In a fan module's rear, a circuit board stands 3 mm ahead of a sheet-steel guard. Design the part between them, which must locate the board's blind-mate connector and close a gap at the side. From the module's front centre, x right, y inward, z up, mm:

The board's back is y 70, the guard's inside y 73. M3 screws at (-5, -32.5), (24, -33.3) and (5.2, -15.5) enter guard collars, 4 in diameter and 1 high. The connector, 23 x 8.2, passes through at (16, -24) and sees 50 N either way.

The board ends at x 29.5 and z -37.8. Air slots lie above z -22 left of x 1, above -11.5 as far as x 9.5, and above -18 beyond. The guard's right side, x 30.4 to 32.5, is open from z -23.5 down to a floor at -41.4, y 54 to 73; no 12 mm finger may enter. UL 94 V-0, 60 °C.

This is a spacer plate with one tall edge, moulded in PBT-GF30 V0, which stays stiff and true in warm air.

The plate is 3 thick and fills the space between board and guard, so the three screws clamp it without fasteners of its own. Its holes, 4.2 at the board and drafted to 4.3 at the guard, fit over the guard's collars with about 0.14 a side. That locates the connector's 23.2 x 8.4 opening from the guard itself, not from the screws' play in the board.

The upper edge steps just as the air slots do, and the plate stops at x -9.5, a little past the last screw.

At the right a cheek 1.9 thick and 17 high runs forward to y 56. It shuts the opening in the guard's side but for 2 mm at the front, and clears the floor by 0.4. Plate, cheek and holes all draw along y, with 0.5 to 1° of draft from the face that the board lies on.

The model, in CadQuery:

```python
"""Connector holder. It spaces the board from the guard and locates the connector; its cheek shuts the opening in the guard's right side."""

import cadquery as cq

THICK = 1.0
PLAY = 0.2
REAR = 74
GUARD_RIGHT = 32.5
HOLDER_T = 3
BOARD_BACK = REAR - THICK - HOLDER_T
BOARD_RIGHT = 29.5
BOARD_LOW = -37.8
HOLDER_LEFT = -9.5
BOARD_STEPS, BOARD_TOPS = (1, 9.5), (-22, -11.5, -18)  # its upper edge steps over the third screw and the connector
BOARD_SCREWS = [(-5, -32.5), (24, -33.3), (5.2, -15.5)]
THREAD_D = 3
CHEEK_T, CHEEK_FRONT, CHEEK_Z = 1.9, 56, (-41, -24)
PLUG = (16, -24)
PLUG_W = 23
PLUG_H = 8.2


def across(y):
    """The plane at depth y, with the module's x and z; its normal points out of the bay."""
    return cq.Workplane("XZ", origin=(0, y, 0))


def board_outline(left):
    """The corners of the board and its holder, from this left end."""
    limits = (left, *BOARD_STEPS, BOARD_RIGHT)
    return [(left, BOARD_LOW), (BOARD_RIGHT, BOARD_LOW)] + [(x, top) for k, top in enumerate(BOARD_TOPS) for x in limits[k:k + 2]][::-1]


def rounded_rect(centre, width, height):
    """A rectangle about this centre, with its corners rounded."""
    return cq.Sketch().push([centre]).rect(width, height).reset().vertices().fillet(0.5)


board = board_outline(HOLDER_LEFT)
cheek_left = GUARD_RIGHT - CHEEK_T
outline = [
    board[0],
    (cheek_left, BOARD_LOW),
    (cheek_left, CHEEK_Z[0]),
    (GUARD_RIGHT, CHEEK_Z[0]),
    (GUARD_RIGHT, CHEEK_Z[1]),
    (BOARD_RIGHT, CHEEK_Z[1]),
    *board[2:],
    board[0],
]
plan = cq.Sketch().polygon(outline).vertices().fillet(0.5)
holder = across(BOARD_BACK).placeSketch(plan).extrude(-HOLDER_T, taper=1)

cheek_centre = (GUARD_RIGHT - CHEEK_T / 2, (CHEEK_Z[0] + CHEEK_Z[1]) / 2)
cheek = (
    across(BOARD_BACK)
    .placeSketch(rounded_rect(cheek_centre, CHEEK_T, CHEEK_Z[1] - CHEEK_Z[0]))
    .extrude(BOARD_BACK - CHEEK_FRONT, taper=0.5)
)

plug = (
    across(BOARD_BACK)
    .placeSketch(rounded_rect(PLUG, PLUG_W + PLAY, PLUG_H + PLAY))
    .extrude(-HOLDER_T, taper=-1)
)
screws = (
    across(BOARD_BACK)
    .pushPoints(BOARD_SCREWS)
    .circle((THREAD_D + THICK + PLAY) / 2)
    .extrude(-HOLDER_T, taper=-1)
)

result = holder.union(cheek).cut(plug).cut(screws)
```
